Each crimping tool has two handles, so we need 6,000 a year of this part. It carries the hand's pull to a steel lever head.

Take the head's shoulder as datum and measure along the handle. The head offers a flat tang with rounded edges, 25.06 × 8.56 mm and 55 mm long, its wide side in the plane of the handle's motion. An 8 mm grooved pin, 12 mm long, crosses the joint through the thin way at 47 mm and should end up within 0.3 mm of flush. At the far end a soft grip with a 21 mm bore is pushed on; it should stretch by about 1 mm. The bottom of its bore is at 354 mm.

The hand pulls with 300 N at 299.5 mm, in the plane of motion. The joint must not rattle or come off. Tools are left in wet vans, and low mass matters.

A tube gives stiffness for little mass, and stock sizes suit 6,000 a year. I take 22 × 1.5 mm in S355, which stretches the grip by the 1 mm asked for.

One end is flattened to 28 × 11.5 mm outside. Its girth, 69 mm, equals that of the round tube, so the wall is bent and not stretched. The bore is then 25 × 8.5 mm, and it is swaged tight on the tang. The flat starts 1 mm from the shoulder, ends at 53 mm and blends to round by 65 mm.

Bending is worst where the round part begins: 300 × 234.5 = 70 N·m over 464 mm³ gives about 150 MPa, under half the yield.

An 8 mm hole at 47 mm takes the cross pin. It goes through the broad sides, near the neutral line, where it costs little strength. The tube ends at 354 mm and is painted against rust.

The part in CadQuery (millimetres):

```python
"""Handle tube."""

import cadquery as cq

TUBE_D, TUBE_WALL = 22, 1.5
FLAT_W, FLAT_T, FLAT_L, BLEND_L = 28, 11.5, 53, 12
TUBE_AT = 1
CROSS_PIN_AT, CROSS_PIN_D = 47, 8  # a grooved pin, flush with the flats, locks the tube on its tang
GRIP_AT = 242
GRIP_L = 115
GRIP_END = 3
TUBE_END = GRIP_AT + GRIP_L - GRIP_END


def cross_hole():
    return (
        cq.Workplane("XZ", origin=(0, 0, -CROSS_PIN_AT))
        .circle(CROSS_PIN_D / 2)
        .extrude((TUBE_D + 1) / 2, both=True)
    )


def slot(z, width, height):
    x, y = (width - height) / 2, height / 2
    return (
        cq.Workplane("XY", origin=(0, 0, z))
        .moveTo(x, -y)
        .threePointArc((width / 2, 0), (x, y))
        .lineTo(-x, y)
        .threePointArc((-width / 2, 0), (-x, -y))
        .close()
    )


def tube_body(inset):
    """The handle's outside, or its bore: flat, blending to round. It runs down -Z."""
    flat = slot(-TUBE_AT, FLAT_W - 2 * inset, FLAT_T - 2 * inset).extrude(TUBE_AT - FLAT_L)

    sections = []
    for along, share in (0, 0), (0.3, 0.2), (0.7, 0.8):
        section = slot(
            -FLAT_L - along * BLEND_L,
            FLAT_W + share * (TUBE_D - FLAT_W) - 2 * inset,
            FLAT_T + share * (TUBE_D - FLAT_T) - 2 * inset,
        )
        sections.append(section.val())

    arcs = [
        cq.Edge.makeCircle(TUBE_D / 2 - inset, angle1=start, angle2=start + arc)
        for start, arc in ((-85, 170), (85, 10), (95, 170), (265, 10))
    ]
    round_face = cq.Face.makeFromWires(cq.Wire.combine(arcs)[0]).clean()
    round_end = round_face.Wires()[0].moved(cq.Location(cq.Vector(0, 0, -FLAT_L - BLEND_L)))

    blend = cq.Solid.makeLoft(sections + [round_end])
    grip = cq.Solid.extrudeLinear(round_end, [], cq.Vector(0, 0, -(TUBE_END - FLAT_L - BLEND_L)))
    return flat.union(cq.Workplane(obj=blend)).union(cq.Workplane(obj=grip))


result = tube_body(0).cut(tube_body(TUBE_WALL)).cut(cross_hole())
```
